Hoses pull on the two water connections of a diffusion pump's quick-cool loop, whose 10 x 1 mm stainless tubes are next held up to 145 mm from the connections' outer ends, so a part must lead the force into the pump's skirt; allow 100 N up or down at each outer end. From the pump's axis and foot, the tubes run parallel from 121 mm out, 30.5 mm either side of a centre plane and 29.9 mm up, and enter 18 mm sockets that reach from 132.4 to 152.4 mm out; the 304 skirt is 228 mm outside and 2 mm thick, with a 16.4 mm slot in the middle and further openings from 25.5 mm either side. A drain port lies in the centre plane, 17 mm up, 16 mm in diameter as far as 121 mm out and then a 30 mm hexagon; 300 pumps a year take one each.

Left alone, the longer tube would carry 100 N on a 145 mm lever: 100 × 145/58 mm³ = 250 MPa, above the 205 MPa at which 304 yields. I tie both sockets to the skirt with one flat fork, laser cut from 6 mm plate. In 304 it welds to the skirt like to like, and it is brazed to tubes and sockets.

The base is cut to the skirt's curve and bears on about 17 mm of it either side of the middle slot. Each outer edge follows the tube, then steps in 4 mm and follows the first 12 mm of the socket.

The drain port sets the inside. The web ends 120 mm from the axis, 1 mm short of the hexagon. The gap between the prongs is 28 mm, less than the hexagon's 30, but the fork lies where the hexagon has narrowed and clears it.

At its root a prong is 11.4 mm wide: 100 × 32.4/(11.4 × 6²/6) = 47 MPa.

The part in CadQuery (millimetres):

```python
"""Quick-cool stay. A fork that lies between the two sockets and clears the drain port.

The origin is on the pump's axis, with x outward in the centre plane; z = 0 is the fork's underside, 26.9 mm above the pump's foot.
"""

import math

import cadquery as cq

GAP = 0.1  # a side, where pieces are welded or brazed
BODY_R = 114
PIPE_D = 10
BEND_R = 35
SOCKET_D = 18
SOCKET_LAP = 5
STAY_T, STAY_LAP = 6, 12  # plates that take a spanner's and a hose's force off the tube ends
QUICK_R = 102
QUICK_OUT = math.radians(55)
QUICK_L = 16
QUICK_END = (
    (QUICK_R + BEND_R) * math.cos(QUICK_OUT) - QUICK_L * math.sin(QUICK_OUT) - BEND_R,
    (QUICK_R + BEND_R) * math.sin(QUICK_OUT) + QUICK_L * math.cos(QUICK_OUT) + QUICK_L,
)
PORT_AF = 30


def stay_edge(off, start, reach):
    """Edge that lies along a tube and its socket; the tube runs along x, off to the right of the origin."""
    tube_y, socket_y = [d / 2 + GAP - off for d in (PIPE_D, SOCKET_D)]
    return [(start, tube_y), (reach - GAP, tube_y), (reach - GAP, socket_y), (reach + STAY_LAP, socket_y)]


def stay(outline, wall_r):
    wall = cq.Workplane("XY").circle(wall_r + GAP).extrude(STAY_T)
    return cq.Workplane("XY").polyline(outline).close().extrude(STAY_T).cut(wall)


edge = stay_edge(QUICK_END[0], QUICK_R, QUICK_END[1] - SOCKET_LAP)
edge += [(x, 1 - PORT_AF / 2) for x in (edge[-1][0], BODY_R + STAY_T)]

result = stay([*edge, *[(x, -y) for x, y in edge[::-1]]], BODY_R)
```
